- An open bin on the back of a reception robot, from which staff and visitors take leaflets or small goods.
- Load: 2 kg, that is 20 N.
- Goods: up to 115 x 50 mm on the bin's floor.
- It mounts on the column's rear shell, 2.8 mm ABS, which leans back by 8.5 degrees. The shell's flat middle is about 100 mm wide here and can be reached from inside before the shell is fitted.
- Free height, measured up the column from the floor: 535 to 690 mm. Air outlets and two of the shell's own screws lie below it. These screws, at 528 mm and 14 mm either side of the middle, are driven from outside with the pocket on. Above it, from 692 mm, a button housing 56 mm wide stands 52 mm off the shell, with a brake release button in its back.
- Hands reach in, so no sharp corners and no visible fasteners outside.
- Indoors, wiped daily; 60 a year.

With 2 kg in it, the pocket pulls at a thin plastic shell, so I keep it shallow and spread its fastening. It is 134 mm wide, 72 deep and 68 high, and stands from 545 to 613 mm up the column.

The load's middle is about 40 mm off the shell: 20 x 40 = 800 N mm. Screw rows 44 mm apart turn this into 18 N on the upper pair, or 9 N a screw.

It is printed in PA12, filled and painted. The walls are 2.5 mm, with 10 mm outer corners and a 4 mm radius round the underside. Four bosses inside, 11 mm across and 9.5 mm deep, have holes for brass M4 inserts, and the screws come through the shell from within. In front of the bosses 60 mm of depth stays free for the goods.

The bin's floor lies at 547.5 mm, so 692 - 547.5 = 144 mm stay free under the button housing. That is too little for upright A6 leaflets (148 mm). The pocket, with its four holes in the shell, must therefore move down by 8 mm and stand from 537 mm: 692 - 539.5 = 152 mm then stay free, enough for A6 and for goods up to 150 mm tall. Its underside is then 9 mm above the middle of the shell's screws at 528 mm, which a long hexagon key still reaches. The model below doesn't have this move yet: its pocket still stands from 545 mm.

DL leaflets (210 mm) are taller than the whole free height. They would stand in front of the housing and hide the brake release button, so they need another place.

Hands reach in over the rim and past the ends of the bosses, where square edges would be sharp corners. Both therefore have a 1 mm radius. The rim has it inside and outside, which leaves 0.5 mm of the 2.5 mm wall flat between them.

The model, in build123d:

```python
"""Rear pocket. An open bin for leaflets or small goods.
x runs across the column, y up it from the floor, and z forward; the pocket's back lies on the shell at z = -88."""

from build123d import *

BELOW = (Align.CENTER, Align.CENTER, Align.MAX)
INSERT_LENGTH = {3: 5, 4: 6}  # brass heat-set inserts, in holes of d + 1


def both_sides(*points):
    """Each point and its mirror image in x."""
    return [(side * x, *rest) for x, *rest in points for side in (-1, 1)]


REAR_DEPTH = 88
POCKET_W, POCKET_DEEP, POCKET_FOOT, POCKET_H, POCKET_CORNER, POCKET_WALL = 134, 72, 545, 68, 10, 2.5
POCKET_SCREWS = both_sides((30, POCKET_FOOT + 13), (30, POCKET_FOOT + POCKET_H - 11))


def across_column(height):
    """The plane across the column: x across, y forward."""
    return Plane((0, height, 0), x_dir=(1, 0, 0), z_dir=(0, -1, 0))


def cut_holes(places, diameter, depth):
    """Flat-bottomed holes that run into the work along each place's -z."""
    with Locations(*places):
        Cylinder(diameter / 2, depth, align=BELOW, mode=Mode.SUBTRACT)


def cut_insert_holes(places, size, spare=1.5):
    cut_holes(places, size + 1, INSERT_LENGTH[size] + spare)


def level(points, z, up=1):
    """A place at each (x, y) on a level, with its z up or down."""
    return [Location((*tuple(p)[:2], z), (0 if up > 0 else 180, 0, 0)) for p in points]


with BuildPart() as pocket:
    for inset, mode in ((0, Mode.ADD), (POCKET_WALL, Mode.SUBTRACT)):
        with BuildPart(mode=mode) as box:
            with BuildSketch(across_column(POCKET_FOOT + POCKET_H)):
                with Locations((0, -REAR_DEPTH - POCKET_DEEP / 2)):
                    RectangleRounded(POCKET_W - 2 * inset, POCKET_DEEP - 2 * inset, POCKET_CORNER - inset)
            extrude(amount=POCKET_H - inset)
            fillet(box.edges().group_by(Axis.Y)[0], 4 - inset)
    with Locations(*level(POCKET_SCREWS, -REAR_DEPTH)):
        Cylinder(5.5, 9.5, align=BELOW)
    cut_insert_holes(level(POCKET_SCREWS, -REAR_DEPTH), 4)
    boss_ends = [e for e in pocket.edges() if abs(e.center().Z + REAR_DEPTH + 9.5) < 0.01]
    fillet([*pocket.edges().group_by(Axis.Y)[-1], *boss_ends], 1)  # hands reach in over the rim and past the bosses

result = pocket.part
```
